Under an airship's belly, two aluminium rails carry the equipment pod. Straps hold the rails up against a reinforcing patch on the hull.

- Rail: 25 x 25 mm square tube, lying flat against the patch.
- The strap passes under the rail and is held to the patch on both sides of it. The patch is flat there, with at least 130 mm free beside the rail.
- The hull is a gas barrier and must not be pierced.
- Worst pull on one strap, beside a forward pod hanger: 550 N, straight away from the hull.
- The patch moves and folds a little as the hull fills.
- Temperature -70 to +50 °C, strong sunlight.
- Sixteen a year.

A metal clip would need rivets or a hard edge on the cloth. A band of 0.5 mm laminated webbing folds with the patch and needs no hole in the hull, so the strap is cut flat and folded round the rail.

It is 50 mm wide. Each leg carries 275 N on 50 x 0.5 = 25 mm², or 11 MPa. Each foot is 80 mm long, but the pull is square to it, so its bond is loaded in peel at the fold and not in shear: 275 N over 50 mm, or 5.5 N/mm. Glue on coated cloth seldom holds more than 4 N/mm, so a strap held by glue alone is likely to peel off and let the rail go.

Before the patch is bonded to the hull, the rails are therefore laid on it and both feet of each strap sewn to it as well, so that no stitch pierces the gas barrier: two rows of 4 mm stitches across each foot, the first within 10 mm of the fold. One row has 12 stitches, which carry 23 N each; a 100 N thread is ample. Peel at the fold is still the real risk, and a pull test of a sewn strap, on its patch and hull cloth, must settle it. The patch goes onto the hull with its rails: it lies on them, packed level with 25 mm boards, while the hull cloth is rolled down on it.

The band fits the rail's 25 mm height. Its legs stand 31 mm apart, so 3 mm is free on each side for the 3 mm fold radius at the rail's corners.

CAD program (CadQuery, mm):

```python
"""Rail strap, drawn upside down: its feet lie on the patch at z = 0, z points away from the hull, and the rail runs along y."""

import cadquery as cq

DOUBLER = 0.5  # layered laminate and webbing
FOLD_R = 3
STRAP_W = 50
KEEL_TUBE = 25
STRAP_FOOT = 80  # glued, and sewn to the patch with two rows before the patch goes onto the hull

bend = FOLD_R + DOUBLER
rise = KEEL_TUBE - FOLD_R
span = KEEL_TUBE + 2 * FOLD_R  # the room between the legs
toe = span / 2 + bend + STRAP_FOOT

# half of the band, from the middle of the crown to the end of one foot and back
half = (
    cq.Workplane("XZ")
    .moveTo(0, KEEL_TUBE)
    .lineTo(KEEL_TUBE / 2, KEEL_TUBE)
    .tangentArcPoint((FOLD_R, -FOLD_R))
    .lineTo(span / 2, bend)
    .tangentArcPoint((bend, -bend))
    .lineTo(toe, 0)
    .lineTo(toe, DOUBLER)
    .lineTo(span / 2 + bend, DOUBLER)
    .tangentArcPoint((-FOLD_R, FOLD_R))
    .lineTo(span / 2 + DOUBLER, rise)
    .tangentArcPoint((-bend, bend))
    .lineTo(0, KEEL_TUBE + DOUBLER)
    .close()
    .extrude(STRAP_W / 2, both=True)
)

result = half.mirror("YZ", union=True)
```
